Each small roller of an omni wheel needs a hard bearing inside its rubber tread.
- Pin: steel, 2 mm across, held in the wheel. The part turns on it, unlubricated.
- Side walls of the wheel's notch: plastic, 19.3 mm apart. The part takes the end thrust on them.
- Tread: 18 mm long, 13 mm across at the middle and about 9 mm at the end faces. It is moulded over this part, must never slide off and may not touch the side walls.
- Load: 6.6 N across the pin, and up to 2.7 N along it.
- The roller should turn freely, since its drag slows the robot.
- Indoor dust; 40,000 a year.

Acetal slides well on dry steel, and at this number a moulding is the obvious way to make it. At a friction of 0.2, a 1 mm pin radius under a 6.5 mm roller radius costs about 3 % of the load as drag.

The core is 18.8 mm long. That puts 0.4 mm of it outside the tread at each end, and leaves 0.5 mm of play between the walls. The ends are only 4 mm across, which keeps the rubbing radius small.

From there it swells to a 5.6 mm waist. The double cone locks the tread in both directions, and it lets the mould part at the waist. The bore is 2.2 mm at the middle and opens to 2.4 mm at the ends, because a core pin draws out of each side. At the ends 0.8 mm of wall remains.

The model, in CadQuery:

```python
"""Roller core. The roller's bearing: its bore runs on the pin and its ends on the notch's walls."""

import math
import cadquery as cq

ROLLER_L = 18
CORE_END_D, CORE_WAIST_D = 4, 5.6  # the hard core in each roller; its waist keys the tread
CORE_NOSE = 0.4
CORE_L = ROLLER_L + 2 * CORE_NOSE
CORE_BORE = 2.2
DRAFT, HOLE_DRAFT = 1, 0.6


def lean(height, angle=DRAFT):
    return height * math.tan(math.radians(angle))


def core_outside():
    """A spindle, thickest at its waist."""
    return (
        cq.Workplane("XZ")
        .polyline([(0, -CORE_L / 2), (CORE_END_D / 2, -CORE_L / 2), (CORE_WAIST_D / 2, 0), (CORE_END_D / 2, CORE_L / 2), (0, CORE_L / 2)])
        .close()
        .revolve(360, (0, 0, 0), (0, 1, 0))
    )


spindle = core_outside()
mouth = CORE_BORE / 2 + lean(CORE_L / 2, HOLE_DRAFT)
bore = (
    cq.Workplane("XZ")
    .polyline([(0, -CORE_L / 2), (mouth, -CORE_L / 2), (CORE_BORE / 2, 0), (mouth, CORE_L / 2), (0, CORE_L / 2)])
    .close()
    .revolve(360, (0, 0, 0), (0, 1, 0))
)
core = spindle.cut(bore)

result = core
```
